In a vibratory feeder, two flat glass-fibre leaf springs, each 40 mm wide and 3 mm thick, work side by side as one pack. Their ends are clamped on a steel seat 14 mm wide whose edges are rounded 0.5 mm. Two M6 bolts, 18 mm apart across the width, go through the stack at each end in 6.2 mm holes and press with about 10 kN each.

Between the clamps the leaves bend into an S by up to 0.44 mm, 100 times a second. They must not rub on each other along their free length. Design what goes between them at each clamp. It must not dent the leaves or settle under the bolts, and it should take little of the bolts' length.

There are four in a feeder, so 1,600 a year.

Both leaves bend to the same curve, so a small constant gap is enough to keep their free lengths apart. I take 0.5 mm.

The piece is a flat strip of phenolic laminate, 13 x 40 mm, sawn from stock sheet and drilled in a jig. The laminate is softer than steel against the glass-fibre faces but firm enough for the clamp. Two bolts press with 20 kN on about 460 mm², or 43 MPa.

The 13 mm width is the seat's 14 less its two rounded edges. The spacer therefore ends where the flat of the seat ends, and both leaves start to bend at the same line.

It is as wide as the leaves, so they are supported over the full 40 mm. The two 6.2 mm holes match theirs, and the bolts locate it.

The model, in FreeCAD:

```python
"""Leaf spacer."""

import FreeCAD as App
import Part
from FreeCAD import Vector

CLOSE = {5: 5.2, 6: 6.2}  # where the screw also locates
LEAF_W = 40
BOLT_PITCH = 18
SEAT = 14
EDGE_R = 0.5  # on seats and clamp plates, where the leaves bend over them
SPACER_W = SEAT - 2 * EDGE_R
SPACER_T = 0.5
length = SPACER_W
thickness = SPACER_T
hole_d = CLOSE[6]

flat = Part.makeBox(length, LEAF_W, thickness, Vector(-length / 2, -LEAF_W / 2, 0))
for y in (-BOLT_PITCH / 2, BOLT_PITCH / 2):
    flat = flat.cut(Part.makeCylinder(hole_d / 2, thickness + 2, Vector(0, y, -1)))

result = flat
Part.show(result)
```
